Inside an optical encoder this small shaft carries the glass disc and takes its turn from a coupling. Take z = 0 at the front face of the first bearing, positive towards the disc.
- Two bearings, bore 8, inner rings 10.6 outside: z = 0 to 5 and 6.2 to 11.2. A 13 N spring between their outer rings pushes them apart; the shaft has to hold the inner rings together. The rings are bonded to it.
- Coupling: plastic, with jaws that spring; slot 2.9 wide, from z = -1.9 down to its floor at -4.9. It must grip without backlash.
- Housing lip: bore 14.2, z = 11.2 to 12.4.
- Glass disc: 33.2 mm, bore 8.18, underside at z = 13. Its pattern is centred under a microscope, then bonded.
- A circuit board lies above z = 15.7.
- 5,000 rpm, near 100 °C, no corrosion dust. 20,000 a year.

Rust near the disc would spoil the optics, so the steel has to be stainless. Grade 303 turns freely, and the shaft comes off the bar in two collet set-ups.

The body is 7.98 mm, which leaves 0.02 mm for adhesive in the bearings. A 10 mm shoulder stops the upper inner ring, and a circlip in a 7.6 mm groove stops the lower one. The spring's force closes through these two, so the bearings run without play.

Above the shoulder a 13 mm hub gives the disc a flat seat and turns inside the housing's lip with 0.6 mm to spare. The pilot above it is 0.1 mm smaller in radius than the disc's bore, so the pattern can be moved true before bonding. It ends 0.5 mm below the board.

At the other end a 3 mm tang is milled, 0.1 mm wider than the coupling's slot, with a 30° lead-in. It stops 0.3 mm off the slot's floor, so the tang never bottoms as the parts warm up.

The part in build123d (millimetres):

```python
"""Encoder shaft.

Its z = 0 is the end of the tang, 4.6 below the front face of the first bearing; the disc's end is up.
Heights such as STUB_END and HOUSING_Z count from the motor's mounting face.
"""

import math
from build123d import *

DRAFT = 1
ENCODER_BEARING = (8, 16, 5, 10.6)  # 688
ENCODER_WAVE_WASHER = (15.8, 12.4, 0.15, 1.2, 1.9)  # 18 N/mm, 13 N as fitted
ENCODER_CIRCLIP = (7.6, 0.9, 0.8, 1.5, 3.2, 1.2)  # for an 8 shaft
STUB_D = 10
STUB_END = 112.5
TANG = (4, 3)  # width, height
TANG_LEAD = (0.6, 30)  # length and angle of the lead-in on tangs and slots
COUPLING = (11, TANG[1], 1.6)  # diameter, slot depth, web
COUPLING_LENGTH = 2 * COUPLING[1] + COUPLING[2]
COUPLING_FLOAT = 0.3  # at the end of each tang
COUPLING_Z = STUB_END + COUPLING_FLOAT - COUPLING[1]
ENCODER_TANG_W = 3
HOUSING_Z = 126
HOUSING_T = 3
OPTICS_Z = HOUSING_Z + HOUSING_T
ENCODER_SHAFT_Z = COUPLING_Z + COUPLING_LENGTH - COUPLING[1] + COUPLING_FLOAT
ENCODER_SHAFT_END = 134.5
ENCODER_BEARING_Z = 119.3
ENCODER_BEARING_SPAN = ENCODER_BEARING[2] + ENCODER_WAVE_WASHER[3]
GLUE_PLAY = 0.02
HOUSING_LIP_Z = ENCODER_BEARING_Z + ENCODER_BEARING_SPAN + ENCODER_BEARING[2] - HOUSING_Z
BOARD_PAD = (5, 1.3)  # width and height of the two pads that hold the detector board clear of the housing
DETECTOR_Z = OPTICS_Z + BOARD_PAD[1]
DETECTOR_BOARD = (10.8, 22, 0.8)  # inner and outer radius, thickness
SENSOR = (5, 0.9)
OPTICAL_GAP = 0.3
DISC_Z = DETECTOR_Z + DETECTOR_BOARD[2] + SENSOR[1] + OPTICAL_GAP
DISC_HUB = (13, 1.3)


def lean(height, angle=DRAFT):
    """How far a drafted wall leans over its height."""
    return height * math.tan(math.radians(angle))


FLIP = Rot(180, 0, 0)


def outline(points, plane=Plane.XY):
    """A polygon through (u, v) or (u, v, corner radius)."""
    with BuildSketch(plane) as sketch:
        with BuildLine():
            Polyline(*[p[:2] for p in points], close=True)
        make_face()
        for u, v, r in (p for p in points if len(p) == 3):
            fillet(sketch.vertices().sort_by_distance((u, v, 0))[0], r)
    return sketch.sketch


def section(points):
    """Half a round piece's section, as (radius, z)."""
    return outline(points, Plane.XZ)


def tang_flats(width):
    """What is milled off the end of a shaft, down from z = 0, to leave a tang along x with its lead-in."""
    length, angle = TANG_LEAD
    with BuildPart() as flats:
        for way in (-1, 1):
            flank = [(width / 2 - lean(length, angle), 0), (width / 2, -length), (width / 2, -TANG[1]), (STUB_D, -TANG[1]), (STUB_D, 0)]
            extrude(outline([(way * y, z) for y, z in flank], Plane.YZ), STUB_D, both=True)
    return flats.part


SPINDLE_R = (ENCODER_BEARING[0] - GLUE_PLAY) / 2
SPINDLE_SHOULDER = (5, HOUSING_Z + HOUSING_LIP_Z - ENCODER_SHAFT_Z)
SPINDLE_CLIP_Z = ENCODER_BEARING_Z - ENCODER_CIRCLIP[2] - ENCODER_SHAFT_Z
SPINDLE_GROOVE = (SPINDLE_CLIP_Z, SPINDLE_CLIP_Z + ENCODER_CIRCLIP[1])
SPINDLE_DISC_Z = DISC_Z - ENCODER_SHAFT_Z
SPINDLE_LENGTH = ENCODER_SHAFT_END - ENCODER_SHAFT_Z
SPINDLE_FRONT = [(SPINDLE_R - 0.3, 0), (SPINDLE_R, 0.3), (SPINDLE_R, SPINDLE_SHOULDER[1]), SPINDLE_SHOULDER,
                 (SPINDLE_SHOULDER[0], SPINDLE_DISC_Z - DISC_HUB[1]), (DISC_HUB[0] / 2, SPINDLE_DISC_Z - DISC_HUB[1])]
SPINDLE_REAR = [(SPINDLE_R - 0.3, SPINDLE_LENGTH), (SPINDLE_R, SPINDLE_LENGTH - 0.3), (SPINDLE_R, SPINDLE_DISC_Z), (DISC_HUB[0] / 2, SPINDLE_DISC_Z)]

with BuildPart() as shaft:
    revolve(section([(0, 0), *SPINDLE_FRONT, *SPINDLE_REAR[::-1], (0, SPINDLE_LENGTH)]), Axis.Z)
    with BuildSketch(Plane.XY.offset(SPINDLE_GROOVE[0])):
        Circle(SPINDLE_R + 1)
        Circle(ENCODER_CIRCLIP[0] / 2, mode=Mode.SUBTRACT)
    extrude(amount=ENCODER_CIRCLIP[1], mode=Mode.SUBTRACT)
    with Locations(Rot(0, 0, 90) * FLIP):
        add(tang_flats(ENCODER_TANG_W), mode=Mode.SUBTRACT)

result = shaft.part
```
